Each jaw of a miniature gripper needs a hinge that also reopens it. It joins a small flat mount to a sheet-metal jaw blade, and both joints are glued.

Datums are the mount's front face, the gripper's midline and the floor.

- On the mount, 2.8 to 5.7 mm from the midline is free for the joint, between 2.73 and 5.0 mm above the floor.
- The blade's root lies 2.4 mm ahead of the mount and 6.1 mm from the midline. The blade points forward, splayed 5° outward, and is 2.3 mm high from 2.5 mm up.
- A thread closes the jaw by 42°, acting on a lever of about 1.3 mm. It should need less than 0.1 N per jaw.
- At rest the hinge must still keep the thread taut.

The gripper works indoors on objects of 0.2 g. Annual need is 24, two per robot.

A film strip gives hinge and return spring without play or friction. I cut it from 0.075 mm PET, 2.0 mm high, and fold it hot once.

The foot, 2.8 mm long, is glued flat on the mount. An 81° fold with 0.2 mm inner radius turns the strip forward, and the thread draws it in by 4° to the jaw's 5° of splay. Then come 2.2 mm that are free to bend and 1.5 mm that lap the blade.

With a modulus of 3.5 GPa the strip's bending stiffness is 0.25 N·mm². Closing by 42° from a 4° preload takes 0.25 × 0.80 / 2.2 = 0.09 N·mm, or 0.07 N on the thread. Strain stays near 0.0375 × 0.80 / 2.2 = 1.4 %.

For the preload, the fold is formed 4° further open than the thread will hold it. A strip folded to the held 85° would have no preload and leave the thread slack at rest. The model therefore has the fold at 81°, and the 4° keep 0.25 × 0.07 / 2.2 = 0.008 N·mm on the hinge at rest, or 0.006 N on the thread. So held, the free length stands at 83° on average, and the blade's root comes to 2.8 + 2.8 + 0.23 + 2.2 × cos 83° = 6.1 mm from the midline; a foot of 2.9 mm would put it at 6.2 mm. The 2.0 mm height resists sagging far more than the thin direction resists closing.

The model, in CadQuery:

```python
"""Jaw flexure, drawn as it is folded, to 81°; at rest the thread holds it at 85°.

x runs outward from 2.8 mm off the midline, y forward from the middle of the film,
0.04 mm ahead of the mount's front face, and z up from 3.75 mm above the floor.
This is the right jaw's; the left jaw's is the same piece turned over.
"""

import math

import cadquery as cq

FOLD_R = 0.2
JAW_SPLAY = 5
JAW_LAP = 1.5
FLEXURE_FILM = 0.075
FLEXURE_HEIGHT = 2.0
FLEXURE_FOOT = 2.8
FLEXURE_FREE = 2.2
FLEXURE_PRELOAD = 4  # folded so many degrees further open than the thread holds it

film = FLEXURE_FILM
width = FLEXURE_HEIGHT
bend = 90 - JAW_SPLAY - FLEXURE_PRELOAD
radius = FOLD_R + film / 2
angle = math.radians(bend)

path = (
    cq.Workplane("XY")
    .lineTo(FLEXURE_FOOT, 0)
    .tangentArcPoint((radius * math.sin(angle), radius * (1 - math.cos(angle))), relative=True)
    .polarLine(FLEXURE_FREE + JAW_LAP, bend)
    .wire()
)

result = cq.Workplane("YZ").rect(film, width).sweep(path, transition="transformed")
```
